In the brake of a robot's joint motor, two pins stand on a 2 mm steel plate, in reamed 4 mm holes. Springs lift the plate by 2.5 mm when current fails, and the pins must then block a spinning ratchet 1.5 mm thick across its whole thickness. While the brake is released, the plate's top lies 4 mm below the ratchet and the pins must clear it by 1 mm. The ratchet's hub passes 3.2 mm from each pin's centre, and 3.5 mm is free below the plate. A stop at full speed strikes the pins with up to 0.16 J, sometimes when they have only begun to rise into the gap. We need 12,000 a year.

The heights fix the length: 4 mm less the 1 mm gap leaves 3 mm above the plate. Raised by 2.5 mm, the pin reaches 1.5 mm past the ratchet's lower face, which is its full thickness. A diameter of 5 mm leaves 0.7 mm to the hub.

The blows call for a hard surface on a tough core, so I turn the pin from 16MnCr5 and case harden it. The foot stays soft, because it is riveted over under the plate into a head 5 mm across and 0.6 mm high. That needs no thread that could shake loose, and fits easily in the 3.5 mm below.

The top edge has a chamfer of only 0.1 mm. A pin that has barely risen must catch on its side; a large chamfer would let the ratchet push it down again.

CAD program (CadQuery, mm):

```python
"""Catch pin."""

import cadquery as cq

SLIP = 0.02                 # a side, off the shaft
SLIDER_T = 2
SLIDER_Z = 2.5
RATCHET_Z = 8.5
CATCH_GAP = 1               # between the released catch pins and the ratchet; set with a feeler gauge
CATCH_D = 5
PIN_FOOT_D, PIN_HEAD_LAP, PIN_HEAD_H = 4, 0.5, 0.6


def pin_foot(grip, d=PIN_FOOT_D):
    """Riveted over under its plate."""
    r, head = d / 2 - SLIP, d / 2 + PIN_HEAD_LAP
    rivet = (
        cq.Workplane("XY", origin=(0, 0, -grip - PIN_HEAD_H))
        .circle(head)
        .extrude(PIN_HEAD_H)
        .faces("<Z")
        .edges()
        .chamfer(0.2)
    )
    return cq.Workplane("XY").circle(r).extrude(-grip).union(rivet)


top = RATCHET_Z - SLIDER_Z - SLIDER_T - CATCH_GAP

result = (
    cq.Workplane("XY")
    .circle(CATCH_D / 2)
    .extrude(top)
    .faces(">Z")
    .edges()
    .chamfer(0.1)
    .union(pin_foot(SLIDER_T))
)
```
